An encoder on the back of a motor needs a wall around it that also carries its cable receptacle. Datum: the shield's seat, rearward positive, in mm.

- Shield: centring step 103.4 across, 3 high.
- Lid: pilot 102 across, 3 deep, hollow 6.5 deep inside.
- Four M4 x 50 screws clamp lid and cover to the shield on a 57.5 radius, the first 25° from the receptacle's axis.
- Inside: an encoder reaching to 38.5, and its mounting spring, 94 across the corners.
- Receptacle: points outward at station 17; flange 26 square on a seal 0.8 thick when squeezed; four M2.5 x 8 on a 19.8 square. An eight-core cable passes beneath it through a rubber grommet.
- One O-ring, 104 x 2, for each end.
- IP65, hosed down, -20 to 40 °C.
- 3,000 a year.

The shape is a short tube with a flat for the receptacle, needed 3,000 times a year and proof against hosing. Die-cast A380 gives tube, screw ribs and flat in one piece, with a slide for the cable hole.

The tube is 113 mm outside with walls of about 4.5 mm and is 36.5 mm long. With the hollow lid this leaves 4.5 mm behind the encoder. Each end has a rebate 1.6 mm deep for its 2 mm O-ring, a 20% squeeze once the faces meet metal to metal. The screws run in ribs outside the O-rings, so they need no seals of their own.

The receptacle's flat is milled 62 mm from the axis, which leaves metal for M2.5 threads whose holes end about 3 mm short of the inside. The 20 mm cable hole tapers inward by 3° a side, which frees the slide and wedges the grommet. Two small cored holes thin the thick metal of the flat.

The part in build123d (millimetres):

```python
"""Encoder cover."""

from functools import cache
from math import cos, radians, sin, sqrt, tan
from build123d import *

STOCK = 0.5
PIN_DRAFT = 2  # of core pins
GLAND_DEPTH = 1.6
PITCH = {2.5: 0.45, 3: 0.5, 4: 0.7, 5: 0.8, 8: 1.25, 12: 1.75}
TAP_DRILL = {2.5: 2.05, 3: 2.5, 4: 3.3, 5: 4.2, 8: 6.8, 12: 10.2}
CLEARANCE = {2.5: 2.9, 3: 3.4, 4: 4.5, 5: 5.5, 8: 9}
DRILL_POINT = 140
COVER_SEAT_X = 455
COVER_D, COVER_BORE, COVER_END_X, COVER_DRAFT = 113, 104, 491.5, 0.8
COVER_X = COVER_SEAT_X
COVER_L = COVER_END_X - COVER_X
COVER_CORE_TAPER = 0.9
COVER_REBATE_D = 108.6
COVER_SCREW_R = 57.5
COVER_RIB_D = 11
COVER_M = 4
M23_X, M23_LEAN, PAD_W, PAD_H = 472, 20, 27, 62
PAD_HOLE, PAD_HOLE_DRAFT, PAD_STOCK, COVER_CORE_D = 20, 3, 0.8, 4
PAD_CORES, PAD_CORE_D, PAD_CORE_L = [(-8, 57.5), (8, 57.5)], 3, 3.5  # thin the pad from the shield's end
M23_HOLES = 19.8
M23_M = 2.5
M23_THREAD = 6.5
UP = (Align.CENTER, Align.CENTER, Align.MIN)
DOWN = (Align.CENTER, Align.CENTER, Align.MAX)


def polar(r, angle):
    return r * cos(radians(angle)), r * sin(radians(angle))


def square(r, first=45):
    """Four places on a circle."""
    return [polar(r, first + 90 * k) for k in range(4)]


M23_SCREWS = square(M23_HOLES / sqrt(2))


def half_section(*points):
    """The half section of a round piece, from (radius, z) or (radius, z, corner radius)."""
    with BuildSketch(Plane.XZ) as section:
        with BuildLine():
            Polyline(*[p[:2] for p in points], close=True)
        make_face()
        for r, z, *corner in points:
            if corner:
                fillet(section.vertices().sort_by_distance((r, z, 0))[0], corner[0])
    return section.sketch


def point_length(d):
    return d / 2 / tan(radians(DRILL_POINT / 2))


def drill_depth(m, thread):
    return thread + 2 * PITCH[m]


@cache
def blind_hole(d, depth):
    """A drilled hole from z = 0 down."""
    with BuildPart() as hole:
        revolve(half_section((0, 0), (d / 2, 0), (d / 2, -depth), (0, -depth - point_length(d))), Axis.Z)
    return hole.part


@cache
def tapped_hole(m, thread):
    """A blind tapped hole from z = 0 down."""
    with BuildPart() as hole:
        add(blind_hole(TAP_DRILL[m], drill_depth(m, thread)))
        Cylinder(m / 2, thread, align=DOWN)
    return hole.part


def core_pins(z, way, places, d, depth):
    """Cored holes, d across at a face that looks along +z or -z."""
    with BuildPart() as pins:
        with Locations(*[(*p, z) for p in places]):
            Cone(d / 2, d / 2 - depth * tan(radians(PIN_DRAFT)), depth, align=UP, rotation=(90 + 90 * way, 0, 0))
    return pins.part


def facing(z, way=1):
    """A face at z that looks along +z or -z; x and y of places on it stay the piece's, if they are symmetric."""
    return Plane((0, 0, z), x_dir=(1, 0, 0), z_dir=(0, 0, way))


COVER_EARS = square(COVER_SCREW_R, 45 + M23_LEAN)  # the cover is drawn with its pad upright
PAD_AT = M23_X - COVER_X
PAD_FACE = Plane((0, PAD_H, PAD_AT), x_dir=(1, 0, 0), z_dir=(0, 1, 0))


def cover_room():
    """The cored bore, with the stock of both ends."""
    with BuildPart() as room:
        revolve(half_section((0, -STOCK), (COVER_BORE / 2, -STOCK), (COVER_BORE / 2 - COVER_CORE_TAPER, COVER_L + STOCK), (0, COVER_L + STOCK)), Axis.Z)
    return room.part


COVER_REBATES = [[(COVER_REBATE_D / 2, end), (COVER_REBATE_D / 2, floor), (COVER_BORE / 2 - 2, floor)] for end, floor in ((0, GLAND_DEPTH), (COVER_L, COVER_L - GLAND_DEPTH))]


def cable_way(out):
    """The cored hole under the receptacle, from inside the cover to so far above the pad."""
    deep, slope = PAD_H / 3, tan(radians(PAD_HOLE_DRAFT))
    with BuildPart() as way:
        with Locations(PAD_FACE.offset(-deep)):
            Cone(PAD_HOLE / 2 - deep * slope, PAD_HOLE / 2 + out * slope, deep + out, align=UP)
    return way.part


@cache
def encoder_cover_casting():
    with BuildPart() as casting:
        with BuildSketch(Plane.XY.offset(-STOCK)) as outline:
            Circle(COVER_D / 2)
            with Locations(*COVER_EARS):
                Circle(COVER_RIB_D / 2)
            fillet([v for v in outline.vertices() if abs(v.Y) > 1], 1.5)
        extrude(amount=COVER_L + 2 * STOCK, taper=COVER_DRAFT)
        with BuildSketch(Plane.XY.offset(-STOCK)):
            with Locations((0, PAD_H + PAD_STOCK)):
                Rectangle(PAD_W, PAD_W / 2, align=(Align.CENTER, Align.MAX))
        extrude(amount=STOCK + PAD_AT + PAD_W / 2, taper=COVER_DRAFT)
        add([cover_room(), cable_way(2)], mode=Mode.SUBTRACT)
        for z, way in ((0, -1), (COVER_L, 1)):
            add(core_pins(z + way * STOCK, way, COVER_EARS, COVER_CORE_D, COVER_L / 2 + STOCK), mode=Mode.SUBTRACT)
        add(core_pins(-STOCK, -1, PAD_CORES, PAD_CORE_D, PAD_CORE_L), mode=Mode.SUBTRACT)
    return casting.part


with BuildPart() as cover:
    add(encoder_cover_casting())
    split(bisect_by=PAD_FACE, keep=Keep.BOTTOM)
    split(bisect_by=facing(0), keep=Keep.TOP)
    split(bisect_by=facing(COVER_L), keep=Keep.BOTTOM)
    for rebate in COVER_REBATES:
        revolve(half_section((0, rebate[0][1]), *rebate, (0, rebate[-1][1])), Axis.Z, mode=Mode.SUBTRACT)
    with Locations(*COVER_EARS):
        Hole(CLEARANCE[COVER_M] / 2, COVER_L)
    with Locations(PAD_FACE):
        with Locations(*M23_SCREWS):
            add(tapped_hole(M23_M, M23_THREAD), mode=Mode.SUBTRACT)

result = cover.part
```
